A mower's charging dock has a small tower that is open toward the mower. We need the panel that closes this opening and carries the two charging pins and the dock's circuit board.

Measured from the panel's foot on the centre line, the pins sit 89 mm up and 18 to either side, on M5 studs that reach 15 mm in from the outer face. The mower's contacts press each pin down with about 7 N, up to 39 mm out. The board is 110 x 60 mm, centred 51 up, with holes for 2.9 mm screws 49 to either side, 27 and 75 up; its solder side needs 3 mm of air. The tower is 171 mm wide inside at the foot and 166 at 138 up, under a sloping roof that is 129 up at the panel's outer face, and 133 over the middle 90 mm. The foot stands in a 3 mm groove, and ribs about 3 mm apart under the roof guide the upper edges. It lives outdoors; 8,000 a year.

The panel must hold two pins steady and a board clear of them, and slide into the tower from below. I mould it in ASA, which stands sun and rain, with the bosses and ribs in one pull.

The plate is 2.8 mm thick, which suits groove and guides. Its sides taper with the tower, and its top follows the roof with a small gap.

Two pins at 7 N and 39 mm make 0.55 N m, which tries to tilt the plate. Ribs 12 mm above and 12 below the pins take this as a couple of about 23 N. They stand 5.2 mm proud of the plate. A third rib stiffens the foot.

Four bosses hold the board 8.2 mm off the plate and 3 mm off the nearest rib, with cored holes for thread-forming screws. The rib below the pins would stand 0.1 mm into the two upper holes, so these are cut after the ribs: their core pins stay round, right through its flank. The pins pass through 5.2 mm holes, and the board's upper edge stays below their nuts.

CAD program (CadQuery, mm):

```python
"""Tower panel: y runs up from 7 mm below its foot, z from its outer face into the tower."""

import math
import cadquery as cq

WALL = 3
RIB = 1.6
FINE_DRAFT = 0.5
PILOT = 2.3  # cored holes for thread-forming screws
BOSS = 6.5
PLATE_TOP = 7
TOWER_SIDE = [(-521, 106), (-420, 180)]
TOWER_BACK = -472
TOWER_HALF = 88
TOWER_HUMP, TOWER_HUMP_PLAN = [(-526, 117), (-440, 162)], [(-540, 35), (-435, 74)]
PIN_Y = 18
PIN_Z = 96
DOCK_BOARD_Z = 58
DOCK_BOARD_HOLES = (49, 24)
DOCK_BOARD_GAP = 8
PANEL_X, PANEL_T = TOWER_BACK - WALL, 2.8
GAP = WALL + 0.2  # from the tower's outer faces to the panel's edge


def slope(degrees):
    return math.tan(math.radians(degrees))


def inside(line, x):
    """The height at x of a line that runs GAP inside the given one."""
    (x0, y0), (x1, y1) = line
    rise = (y1 - y0) / (x1 - x0)
    return y0 + rise * (x - x0) - GAP * math.hypot(1, rise)


def under(line):
    """The space below a roof line, across the panel."""
    z0, z1 = -1, PANEL_T + 1
    return (
        cq.Workplane("YZ")
        .polyline([(0, z0), (inside(line, PANEL_X - z0), z0), (inside(line, PANEL_X - z1), z1), (0, z1)])
        .close()
        .extrude(100, both=True)
    )


def cone(at, d, z0, z1, draft=FINE_DRAFT):
    """A round boss or core pin of diameter d at z0, narrowing toward z1."""
    length = abs(z1 - z0)
    return cq.Solid.makeCone(
        d / 2, d / 2 - length * slope(draft), length, cq.Vector(*at, z0), cq.Vector(0, 0, math.copysign(1, z1 - z0))
    )


# The hump narrows toward its top and toward the front of the tower
(front, _), (back, _) = TOWER_HUMP_PLAN
front_half, back_half = inside(TOWER_HUMP_PLAN, front), inside(TOWER_HUMP_PLAN, back)
hump = (
    cq.Workplane(cq.Plane(origin=(0, -10, 0), xDir=(1, 0, 0), normal=(0, 1, 0)))
    .polyline([
        (-front_half, front - PANEL_X),
        (front_half, front - PANEL_X),
        (back_half, back - PANEL_X),
        (-back_half, back - PANEL_X),
    ])
    .close()
    .extrude(190, taper=4)
    .intersect(under(TOWER_HUMP))
)

panel = (
    cq.Workplane("XY")
    .polyline([
        (-TOWER_HALF + 2.9, PLATE_TOP),
        (TOWER_HALF - 2.9, PLATE_TOP),
        (TOWER_HALF - 5.5, 145),
        (5.5 - TOWER_HALF, 145),
    ])
    .close()
    .extrude(PANEL_T)
    .intersect(under(TOWER_SIDE).union(hump))  # its top follows hood and hump
)

ribs = (
    cq.Workplane("XY", origin=(0, 0, 2))
    .pushPoints([(0, y) for y in (20, PIN_Z - 12, PIN_Z + 12)])
    .rect(140, RIB + 0.4)
    .extrude(6, taper=FINE_DRAFT)
)
panel = panel.union(ribs)

# after the ribs, so that the upper holes stay round
root, tip = 1.5, WALL + DOCK_BOARD_GAP
dx, dy = DOCK_BOARD_HOLES
for at in [(x, DOCK_BOARD_Z + y) for x in (-dx, dx) for y in (-dy, dy)]:
    panel = (
        panel.union(cone(at, BOSS + 2 * (tip - root) * slope(FINE_DRAFT), root, tip))
        .cut(cone(at, PILOT + 0.1, tip, root))
        .cut(cone(at, PILOT + 1, tip, tip - 0.6, 45))  # lead-in
    )

pins = cq.Workplane("XY").pushPoints([(-PIN_Y, PIN_Z), (PIN_Y, PIN_Z)]).circle(5.2 / 2).extrude(WALL)
result = panel.cut(pins)
```
